Left wall of a glue robot's base; it carries one column of the bridge. Zero: mid-length, outer face, underside; x forward, y inward, z up, in mm.
- End plates 500 apart: M6 at y 15, z 39 and 85.
- Column outside: M8 nuts for 8 mm T-slots at x −225 and −155, z 22 and 102; it is slid along x to square the bridge.
- Feet: M6 studs, 10 long, at x −180 and 218, y 20.
- Deck, 2 thick, rests at z 115, edge at y 13.
- Tray, 2 thick, at z 0, edge at y 36.5: M4 at x −200, 0 and 200, y 43.
- Cable sleeve 42 × 26 through the wall at x −190, z 62.
- Inside: cable bar, M4 at x −205 and −175, z 39; earth, M4 at x −215, z 85.
- Head thrust: up to 120 N sideways at z 420.
- Bench load is limited, so weight counts.
- 300 a year.

Slots, deck ledge and tray flange all run the full length, so this wall is a 6063-T6 extrusion, 500 mm long, 116 high and 30 thick, drilled and anodised.

Two T-slots in the outer face take the column's nuts. Because they are continuous, the column can slide until the bridge is square. The thrust loads a slot with 120 × 398 / 80 = 600 N, shared by two nuts.

Hollows take about 1.3 kg out of the section. Solid bands 14 mm high remain between them for the M6 end screws. The cable window lies within the largest hollow, so it cuts only two 5 mm walls.

At the foot a 6 mm flange reaches inward to y 48; the tray lies under it and is screwed on from below. At the top the deck rests on an inner ledge, with a low rim outside its edge.

The model, in CadQuery:

```python
"""Left base side."""

import cadquery as cq

BOTH = (-1, 1)
FOOT_H = 18
FOOT_X, FOOT_Y = (80, 478), 300
BASE_HALF = 320
PLATE = 10
SIDE_L, SIDE_H, SIDE_T = 500, 116, 30
SLOT_Z = (40, 120)  # slot I8
SLOT_MOUTH, SLOT_LIP, SLOT_FLOOR, SLOT_WIDE = 8.2, 4.5, 12.25, 20
SIDE_SCREW_Y, SIDE_SCREW_Z = 305, (57, 103)
WINDOW_X, WINDOW_Z, WINDOW, WINDOW_R = 70, 80, (42, 26), 8  # the cables' way from the base into the left column
TIE_BAR_SCREWS = [(WINDOW_X + s * 15, SIDE_SCREW_Z[0]) for s in BOTH]
DECK_Z, DECK_T, DECK_HALF = 135, 2, 307
TRAY_HALF, TRAY_T = 283.5, 2
TRAY_SCREW_X, TRAY_SCREW_Y = (60, 260, 460), 277
SIDE_EARTH_AT = (45, SIDE_T - BASE_HALF, 103)


def make_base_side():
    """Extrusion; x along it from its middle, y inward from its outer face. The left side has the cables' window too."""
    middle, ledge = PLATE + SIDE_L / 2, DECK_Z - DECK_T - FOOT_H
    rebate, tray, flange = BASE_HALF - DECK_HALF - 0.3, BASE_HALF - TRAY_HALF - 0.5, BASE_HALF - TRAY_SCREW_Y + 5
    section = [(0, 0), (tray, 0), (tray, TRAY_T), (flange, TRAY_T), (flange, 8), (SIDE_T, 8), (SIDE_T, ledge), (rebate, ledge), (rebate, SIDE_H), (0, SIDE_H)]
    rounded = [(0, 0, 1), (flange, 8, 1), (SIDE_T, 8, 2), (SIDE_T, ledge, 1), (0, SIDE_H, 1)]
    half = [(-1, SLOT_MOUTH / 2), (SLOT_LIP, SLOT_MOUTH / 2), (SLOT_LIP, SLOT_WIDE / 2), (7, SLOT_WIDE / 2), (SLOT_FLOOR, SLOT_WIDE / 2 + 7 - SLOT_FLOOR)]
    slot = half + [(y, -z) for y, z in half[::-1]]  # slot I8
    groove = [(-0.2, -0.9), (0.6, 0), (-0.2, 0.9)]
    voids = [(5, 25, 46, 78), (17, 25, 11, 32), (17, 25, 92, 110)]

    side = cq.Workplane("YZ", origin=(-SIDE_L / 2, 0, 0)).polyline(section).close().extrude(SIDE_L)
    for y, z, r in rounded:
        side = side.edges(cq.selectors.NearestToPointSelector((0, y, z))).fillet(r)

    cuts = [(slot, z) for z in SLOT_Z] + [(groove, z) for z in (57, *range(68, 93, 3), 103)]
    for corners, z in cuts:
        side = side.cut(cq.Workplane("YZ", origin=(-SIDE_L / 2, 0, z - FOOT_H)).polyline(corners).close().extrude(SIDE_L))
    for y0, y1, z0, z1 in voids:
        void = cq.Workplane("XY").box(SIDE_L, y1 - y0, z1 - z0, centered=(True, False, False)).edges("|X").fillet(2)
        side = side.cut(void.translate((0, y0, z0)))

    end_screws = [(BASE_HALF - SIDE_SCREW_Y, z - FOOT_H) for z in SIDE_SCREW_Z]
    for x in (-SIDE_L / 2, SIDE_L / 2 - 21):
        side = side.cut(cq.Workplane("YZ", origin=(x, 0, 0)).pushPoints(end_screws).circle(3).extrude(21))
    foot_screws = [(s * (x - middle), BASE_HALF - FOOT_Y) for s in BOTH for x in FOOT_X]
    side = side.cut(cq.Workplane("XY").pushPoints(foot_screws).circle(3).extrude(15))
    tray_screws = [(x - middle, BASE_HALF - TRAY_SCREW_Y) for x in TRAY_SCREW_X]
    return side.cut(cq.Workplane("XY").pushPoints(tray_screws).circle(2).extrude(8))


window = (
    cq.Workplane("XY")
    .box(WINDOW[0], SIDE_T, WINDOW[1], centered=(True, False, True))
    .edges("|Y")
    .fillet(WINDOW_R)
    .translate((WINDOW_X - PLATE - SIDE_L / 2, 0, WINDOW_Z - FOOT_H))
)
inner_face = cq.Workplane("XZ", origin=(-PLATE - SIDE_L / 2, SIDE_T, -FOOT_H))

result = (
    make_base_side()
    .cut(window)
    .cut(inner_face.pushPoints(TIE_BAR_SCREWS).circle(2).extrude(13))
    .cut(inner_face.pushPoints([(SIDE_EARTH_AT[0], SIDE_EARTH_AT[2])]).circle(2).extrude(10))
)
```
